Each side brush of a floor robot has a soft moulded hub, 29 mm across, that cannot grip a shaft by itself. This part is the hard socket inside it. The plastic shaft points down. It is 6 mm round with two flats 4.5 mm apart over its last 7.7 mm, and a groove 2.6 mm in radius runs round it between 1.5 and 2.3 mm from the tip, with sloping sides. The socket must pass on 0.04 N m, and 0.1 N m when the brush jams, at 150 rpm. The user pulls the brush off by hand to remove hair and pushes it back on. The soft material will be moulded round the socket and must not turn or slip on it. 100,000 a year.

Torque and retention are separate jobs here. The flats take the torque: the bore is 4.6 mm across flats along its whole 8.3 mm, and a jam puts about 38 N on each, only a few MPa.

Two fingers hold the core on the shaft. They are about 1 mm thick and 2.8 mm wide, and their barbs reach 0.35 mm inside the shaft's surface. From barb to root is 4.5 mm. The fingers are curved like the bore, so the shaft meets the barbs' corners first and pushes them out 0.40 mm, and the inner corners of the root lie 0.74 mm from the neutral axis. Clicking on strains them by 3 × 0.40 × 0.74 / 4.5² = 4.4%. Acetal, which I choose for its spring, takes up to about 4% repeatedly, so the barbs as drawn are too deep. Before the part is made they must be cut back to reach only 0.25 mm inside the shaft's surface: the push is then 0.29 mm and the strain 3.2%. A space of 1 mm behind each finger lets it bend.

Soft elastomer does not bond to acetal, so the outside is shaped to lock: flats 8.6 mm apart stop it turning, and a 14.2 mm flange stops it sliding. A chamfer eases the bore's mouth. Moulding forms the fingers, their space and the flats in one piece.

The part in build123d (millimetres):

```python
"""Brush core. The hub's rigid socket. Its flats take the torque, and two fingers click into the shaft's groove.
Heights (z) are from the floor: the shaft comes in from above, and its tip is at 13.6."""

import math
from build123d import *

DRAFT = 0.6
CHAMFER = 0.35
HUB_TOP = 21.3


def sin(a):
    return math.sin(math.radians(a))


def tan(a):
    return math.tan(math.radians(a))


def poly(points, r=0):
    """A polygon, its corners rounded by r."""
    if not r:
        return Face(Wire.make_polygon(points))
    edges, ends = [], []
    for a, b, c in zip(points[-1:] + points[:-1], points, points[1:] + points[:1]):
        a, b, c = Vector(*a), Vector(*b), Vector(*c)
        u, v = (a - b).normalized(), (c - b).normalized()
        half = u.get_angle(v) / 2
        reach = r / tan(half)
        ends.append((b + u * reach, b + (u + v).normalized() * (r / sin(half) - r), b + v * reach))
    for (a, mid, b), (c, _, _) in zip(ends, ends[1:] + ends[:1]):
        edges += [Edge.make_three_point_arc(a, mid, b), *([Edge.make_line(b, c)] if (b - c).length > 1e-6 else [])]
    return Face(Wire(edges))


def rect(x0, x1, y0, y1, r=0):
    return poly([(x0, y0), (x1, y0), (x1, y1), (x0, y1)], r)


def pane(x, y, w, h, r=0):
    return rect(x - w / 2, x + w / 2, y - h / 2, y + h / 2, r)


def disc(x, y, d):
    return Face(Wire.make_circle(d / 2, Plane((x, y, 0))))


def common(a, b):
    return (a & b).faces()[0]


def flats(d, across_flats):
    return common(disc(0, 0, d), pane(0, 0, 2 * d, across_flats))


def prism(outline, z0, z1, lean=DRAFT):
    """An outline raised from z0 to z1, where it is smaller by the draft."""
    solid = Solid.extrude(outline.moved(Pos(0, 0, z0)), (0, 0, z1 - z0))
    sides = [f for f in solid.faces() if abs(f.normal_at().Z) < 0.5]
    return solid.draft(sides, Plane((0, 0, z0), z_dir=(0, 0, z1 - z0)), lean) if lean else solid


def slab(outline, z0, z1):
    return prism(outline, z0, z1, 0)


def box(x0, x1, y0, y1, z0, z1):
    return slab(rect(x0, x1, y0, y1), z0, z1)


def pin(x, y, d, z0, z1):
    return slab(disc(x, y, d), z0, z1)


def turned(profile, start=0, end=360):
    """A profile of (r, z) turned about z, between two angles counted from -y."""
    face = profile if isinstance(profile, Face) else poly(profile)
    return Solid.revolve(face.moved(Plane.XZ.location), end - start, Axis.Z).moved(Rot(0, 0, start - 90))


def lead_in(x, y, d, z, out):
    """The chamfer of a bore whose mouth looks up (out = 1) or down."""
    return turned([(0, out), (d / 2 + CHAMFER, out), (d / 2 + CHAMFER, 0), (d / 2 - 0.2, -out * (CHAMFER + 0.2)), (0, -out * (CHAMFER + 0.2))]).moved(Pos(x, y, z))


def join(*solids):
    add(list(solids))


def cut(*solids):
    add(list(solids), mode=Mode.SUBTRACT)


HUB_FOOT = 13
BRUSH_SHAFT, BRUSH_CORE, CORE_FLANGE = (6, 4.5, 13.6), (12.6, 8.6), (14.2, 16.6, 17.8)  # across, across flats and foot; across and across flats; across and heights
FINGER, FINGER_Z, FINGER_BARB = (1, 2.8), (14.9, 15.5, 20), 0.35  # thick and wide; tip, barb and root


def core_blank():
    d, low, high = CORE_FLANGE
    return prism(flats(*BRUSH_CORE), low, HUB_TOP) + prism(flats(*BRUSH_CORE), low, HUB_FOOT) + pin(0, 0, d, low, high)


def core_bore(foot):
    return slab(flats(BRUSH_SHAFT[0] + 0.1, BRUSH_SHAFT[1] + 0.1), foot, HUB_TOP)


def finger_room():
    return slab(flats(BRUSH_SHAFT[0] + 2 * FINGER[0] + 2.1, BRUSH_SHAFT[1] + 0.1), HUB_FOOT, FINGER_Z[2])


(thick, wide), (end, barb, root), r = FINGER, FINGER_Z, BRUSH_SHAFT[0] / 2
finger = turned([(r + 0.05, end), (r + thick, end), (r + thick + 0.05, root), (r + 0.05, root), (r + 0.05, barb + 1.1), (r - FINGER_BARB, barb + 0.2), (r - FINGER_BARB, barb - 0.3)])
with BuildPart() as core:
    join(core_blank())
    cut(core_bore(HUB_FOOT), finger_room(), lead_in(0, 0, 2 * r + 0.1, HUB_TOP, 1))
    join(finger & box(-2 * r, 2 * r, -wide / 2, wide / 2, 0, HUB_TOP))

result = core.part
```
